Mains switchgear in a testing machine's cabinet sits behind a steel wall with a service opening. This cover closes the opening, and a fitter should be able to look at the gear without taking it off.

Positions are from the centre of the opening.

- Opening: 528 mm wide, 266 mm high.
- The wall has M4 threads at x = 0 and ±224 mm, 142 mm above and below the centre.
- Below, two door switches pass through the wall; their tops are 152.4 mm under the centre. Above, a sheet lies 154.3 mm over it.
- The cover must come off only with a tool, and must withstand a knock from a hand or a dropped spanner.
- Cabinet air may warm by 30 °C over the room.
- It carries nothing but itself.
- Quantity: 150 a year.

The gear must stay visible and out of reach, and the cover may be hit. Clear polycarbonate suits this, as it is tough and doesn't splinter. I use 3 mm sheet, left flat. Outline and holes are routed, as a laser chars and yellows polycarbonate of this thickness.

At 564 x 302 mm it laps the opening by 18 mm all round. The screw holes lie in the middle of that lap, 9 mm from the cover's edge. The lower edge clears the door switches by 1.4 mm, so the lap can't grow much.

The six holes are 5.5 mm for M4 screws, wider than usual. Polycarbonate grows about 0.053 mm per metre and degree more than steel. Over the 448 mm between the outer holes, 30 °C makes 0.448 x 0.053 x 30 = 0.7 mm. The holes give each screw 0.75 mm of play in every direction, so the sheet can grow without bowing or cracking at a hole. The corners are rounded to 6 mm.

The model, in build123d:

```python
"""Switchgear cover."""

from math import acos, sin, tan
from build123d import *

CLEAR = {3: 3.4, 4: 4.5, 5: 5.5, 6: 6.6, 8: 9, 10: 11, 12: 13.5}
UP = (0, 0, 1)
RIGHT = (1, 0, 0)
AFT = (0, 1, 0)
SIDES = (-1, 1)
GEAR_WINDOW = (528, 266)
COVER_LAP = 18
COVER_T = 3


def at(x=0, y=0, z=0, way=UP):
    """A place whose z points along way: out of the face, for a screw or its hole."""
    return Location(Plane((x, y, z), x_dir=AFT if abs(way[0]) == 1 else RIGHT, z_dir=way))


def on(points, z=0, way=UP):
    return [at(x, y, z, way) for x, y in points]


def outline(corners, plane=Plane.XY):
    """A sketch through corners (u, v), or (u, v, radius) where they are rounded."""
    points, ends, arcs = [Vector(c[0], c[1]) for c in corners], [], []
    for k, (corner, p) in enumerate(zip(corners, points)):
        if len(corner) == 2:
            ends.append((p, p))
            continue
        a, b = (points[k - 1] - p).normalized(), (points[(k + 1) % len(points)] - p).normalized()
        half, r = acos(a.dot(b)) / 2, corner[2]
        ends.append((p + a * (r / tan(half)), p + b * (r / tan(half))))
        arcs.append(Edge.make_three_point_arc(ends[-1][0], p + (a + b).normalized() * (r / sin(half) - r), ends[-1][1]))
    lines = [Edge.make_line(ends[k - 1][1], end[0]) for k, end in enumerate(ends) if (ends[k - 1][1] - end[0]).length > 1e-6]
    face = Face(Wire.combine(lines + arcs, 1e-5)[0])
    return plane * (face if face.normal_at().Z > 0 else -face)


def block(x0, x1, y0, y1, z0, z1, r=0, mode=Mode.ADD):
    corners = [(x, y, r) if r else (x, y) for x, y in ((x0, y0), (x1, y0), (x1, y1), (x0, y1))]
    extrude(outline(corners, Plane.XY.offset(z0)), z1 - z0, mode=mode)


def slab(w, h, z0, z1, r=0, mode=Mode.ADD):
    block(-w / 2, w / 2, -h / 2, h / 2, z0, z1, r, mode)


def boss(d, z0, z1, places=(Location(),), mode=Mode.ADD):
    with Locations(*[place * Pos(0, 0, (z0 + z1) / 2) for place in places]):
        Cylinder(d / 2, z1 - z0, mode=mode)


def drill(places, d, depth):
    boss(d, -depth, 0, places, Mode.SUBTRACT)


WINDOW_HOLES = [(k * (GEAR_WINDOW[0] / 2 - 40), s * (GEAR_WINDOW[1] + COVER_LAP) / 2) for k in (-1, 0, 1) for s in SIDES]

with BuildPart() as part:
    slab(*(side + 2 * COVER_LAP for side in GEAR_WINDOW), 0, COVER_T, 6)
    drill(on(WINDOW_HOLES, COVER_T), CLEAR[5], COVER_T)

result = part.part
```
